This is the outer case of a drone's slide-in battery, 40,000 a year: it holds a bonded 1.17 kg stack of pouch cells, gives a gloved hand some hold, and must not keep a flame alive. Measuring x outward from the aircraft's middle plane, and y rearward and z up from the pack's centre, the cells, their rims bevelled by 0.6 mm, fill x = 24.2 to 71, y = -63 to 84 and z = ±40 mm; a 178 x 90 mm lid, which a rail groove cuts back to a shoulder of 175 x 87 mm where it meets the case, closes it at x = 11.8 with a 174 x 86 mm spigot 3 mm deep, and a 12 x 32 mm connector passes the front end, y = -89, at x = 27. Fixed rails above and below leave a height of 90.2 mm at x = 22 and 89.6 mm at x = 52, and a latch behind y = 89 holds the pack against 40 N.

A deep, thin-walled box in these numbers is a moulding. PC-ABS in a V0 grade stops burning by itself, takes knocks and can be welded ultrasonically to a lid of the same plastic. A mouth of 174 x 86 mm, just like the spigot, would leave no play, and a flat rim would have no ridge to start the melt. So the mouth is 174.2 x 86.2 mm for its first 3.2 mm, which gives the spigot 0.1 mm of play all round. The rim then covers 0.4 mm of the lid's 0.5 mm wide shoulder, and there it carries a ridge 0.4 mm high and 0.4 mm wide, which melts away in the weld.

The box is open toward the lid, so the core pulls straight out and the cells go in the same way. Walls are 2 mm, but 1.9 mm around the spigot and 1.8 mm at the outer face, which makes room for the bond. The top and bottom taper by 0.6 degrees, which is the draft; it also matches the rails, with about 0.4 mm of play at both of them.

The cells start at y = -63, so the 26 mm ahead of them is free on the outer side. There I bevel the face by 10 degrees and add eleven ribs at 6 mm pitch as the grip. The inside follows the bevel, so the wall stays 1.8 mm. Inside corners at the floor are rounded 2 mm, because the heavy stack hangs on that face. With a floor at x = 71 mm, the stack's rim would meet this rounding 0.14 mm before the stack got there. So the floor lies at x = 71.2 mm, and a bond 0.2 mm thick holds the cells clear of the rounding and in their place. The connector's window has 0.1 mm of play all round.

CAD program (FreeCAD, mm):

```python
"""Battery shell."""

import math

import FreeCAD as App
import Part
from FreeCAD import Vector

LEFT = Vector(1, 0, 0)
WALL = 2  # of the mouldings
DRAFT = math.tan(math.radians(1))
BATTERY_L = 178
BATTERY_H = 90
BATTERY_OUT = 73
BATTERY_RIM = 11.8
CONNECTOR_X = 27
BATTERY_GROOVE = 1.5  # depth of the lid's rail groove, from which its shoulder runs inward
SPIGOT_L, SPIGOT_PLAY = 3, 0.1  # of the lid
WELD_RIDGE = 0.4  # its height and width; it melts away in the weld
BOND_T = 0.2  # between the floor and the cells


def section(outline, level, inset=0):
    """An outline (length along y, width along z, corner radius) across X, set in by inset."""
    length, width, r = outline
    r -= inset
    a, b = length / 2 - inset - r, width / 2 - inset - r
    corners = []
    for y, z, start in ((a, b, 0), (-a, b, 90), (-a, -b, 180), (a, -b, 270)):
        angles = [math.radians(start + turn) for turn in (0, 45, 90)]
        corners.append([Vector(level, y + r * math.cos(t), z + r * math.sin(t)) for t in angles])
    edges = []
    for here, after in zip(corners, corners[1:] + corners[:1]):
        edges.append(Part.Arc(*here).toShape())
        edges.append(Part.LineSegment(here[-1], after[0]).toShape())
    return Part.Wire(edges)


def blend(sections):
    return Part.makeLoft(sections, True, True)


def stack(outline, *levels):
    """An outline drawn through (level, inset) pairs: an extrusion with its draft and chamfers."""
    return blend([section(outline, level, inset) for level, inset in levels])


def coved(room, way, radius):
    """Rounds the rim of a pocket's floor, which is its farthest face along the way."""
    floor = max(room.Faces, key=lambda f: f.CenterOfMass.dot(way))
    return room.makeFillet(radius, floor.Edges)


BATTERY = (BATTERY_L, BATTERY_H, 5)
BATTERY_GRIP = App.Placement(Vector(BATTERY_OUT, 26 - BATTERY_L / 2, 0), App.Rotation(Vector(0, 0, 1), -10))  # the bevel at the front, x outward


def above_bevel(length, start, end):
    """A block on the bevel, from start to end along its x."""
    block = Part.makeBox(end - start, length, 120, Vector(start, -length / 2, -60))
    return block.transformed(BATTERY_GRIP.toMatrix())


def battery_level(x, wall=0):
    return x, wall + (x - BATTERY_RIM) * 0.6 * DRAFT


def battery_body(wall=0, cove=0):
    walls = [section(BATTERY, *battery_level(x, wall)) for x in (BATTERY_RIM - bool(wall), BATTERY_OUT - 5 - 0.4 * wall)]
    top = section((BATTERY_L, BATTERY_H, 5 + wall), BATTERY_OUT - wall, 4.5 + 0.4 * wall)
    body = blend(walls + [top])
    if cove:
        body = coved(body, LEFT, cove)
    return body.cut(above_bevel(80, -wall, 20))


under_bevel = stack(BATTERY, battery_level(BATTERY_RIM - 1, WALL), battery_level(BATTERY_OUT + 40, WALL))
under_bevel = under_bevel.cut(above_bevel(400, -WALL, 60))
under_bevel = coved(under_bevel, BATTERY_GRIP.Rotation.multVec(LEFT), WALL)

# outer flank of the weld ridge
ridge = stack(
    BATTERY,
    (BATTERY_RIM - WELD_RIDGE, BATTERY_GROOVE + 0.45 * WELD_RIDGE),
    (BATTERY_RIM + WELD_RIDGE, BATTERY_GROOVE - 0.45 * WELD_RIDGE),
)
shell = battery_body().fuse(ridge).removeSplitter()

room = battery_body(WALL, WALL).common(under_bevel)
shell = shell.cut(room.translated(Vector(BOND_T, 0, 0)))

# the ridge's inner flank, and room for the spigot
mouth = WALL - SPIGOT_PLAY
shell = shell.cut(stack(
    BATTERY,
    (BATTERY_RIM - 2 * WELD_RIDGE, mouth - 0.9 * WELD_RIDGE),
    battery_level(BATTERY_RIM, mouth),
    battery_level(BATTERY_RIM + SPIGOT_L + 0.2, mouth),
))

# grip ribs
rib = stack((17, 3.2, 1.2), (-0.5, 0), (1.2, 0.7))
ribs = []
for k in range(-5, 6):
    place = BATTERY_GRIP * App.Placement(Vector(0, -11, 6 * k), App.Rotation())
    ribs.append(rib.transformed(place.toMatrix()))
shell = shell.fuse(ribs).removeSplitter()

connector = Part.makeBox(12.2, 4, 32.2, Vector(CONNECTOR_X - 12.2 / 2, -BATTERY_L / 2 - 1, -32.2 / 2))
connector = connector.makeFillet(1, [e for e in connector.Edges if e.BoundBox.YLength > 3])
shell = shell.cut(connector)

result = shell.removeSplitter()
Part.show(result)
```
